Design one pin that serves two joints of a bin-lifting arm: the joint at its tip, and the eye of the cylinder that raises it.

In both, the arm's two 8 mm side plates have reamed 40 mm holes and measure 160 mm over their outer faces. Being welded, that width varies by ±2 mm, and bought shims take up the difference. What turns between the plates runs on 40 mm bushes. On one plate's outer face stands a small welded block, its flat side 20.8 mm from the pin's axis, to stop the pin from turning.

The cylinder's joint is the harder one, with 95 kN at relief pressure. The pin goes in from the block's side and must come out again for service with hand tools. Mud, juice and washing. Each machine has two arms and so four pins: 240 a year.

With 95 kN shared by two plates, a 40 mm pin shears at 38 MPa, but each 8 mm plate presses on it with 150 MPa. A pin that turned there would soon wear the holes oval. So its head, 50 mm across and 6 high, has a flat 20.5 mm from the axis. It lies 0.3 mm from the block and holds the pin still, and the bushes do the turning.

The other end has a groove for a standard 40 mm circlip, which comes off with pliers. The groove starts 162 mm from the head, leaving 2 mm for shims at the nominal width, and from none to 4 mm as the weldment varies. Another 4 mm of pin beyond the groove backs it up.

I turn it from 42CrMo4, harden the surface by induction, and grind the shank to 39.92 mm, for 0.08 mm of play. Zinc keeps it from rusting in. A 1 mm chamfer leads it through the holes.

The part in CadQuery (millimetres):

```python
"""Arm tip pin."""

import cadquery as cq

PIN_PLAY = 0.08
PIN_TIP = 4
PIN_HEAD = (10, 6)
SHIM = 2
PIN_FLAT = 0.5
BIG_PIN = 40
CIRCLIP = {25: (23.9, 1.2, 3), 30: (28.6, 1.5, 3.5), 40: (37.5, 1.75, 4.4)}  # DIN 471: groove, thickness, width
ARM_HALF = 80


def grooved_end(d, seat):
    """(radius, z) from the seat of a DIN 471 circlip to the pin's end."""
    groove, clip, _ = CIRCLIP[d]
    r, land = (d - PIN_PLAY) / 2, seat + clip + 0.1
    return [(r, seat), (groove / 2, seat), (groove / 2, land), (r, land), (r, land + PIN_TIP - 1), (r - 1, land + PIN_TIP), (0, land + PIN_TIP)]


flat = True

d, grip = BIG_PIN, 2 * ARM_HALF
head, z = (d + PIN_HEAD[0]) / 2, -grip / 2
p = (
    cq.Workplane("XZ")
    .polyline([(0, z - PIN_HEAD[1]), (head - 1, z - PIN_HEAD[1]), (head, z + 1 - PIN_HEAD[1]), (head, z), ((d - PIN_PLAY) / 2, z)]
              + grooved_end(d, grip / 2 + SHIM))
    .close()
    .revolve(360, (0, 0, 0), (0, 1, 0))
)
if flat:
    p = p.cut(
        cq.Workplane("XY", origin=(0, d / 2 + PIN_FLAT, z - PIN_HEAD[1]))
        .box(2 * head, d / 2 - PIN_FLAT, PIN_HEAD[1], centered=(True, False, False))
    )

result = p
```
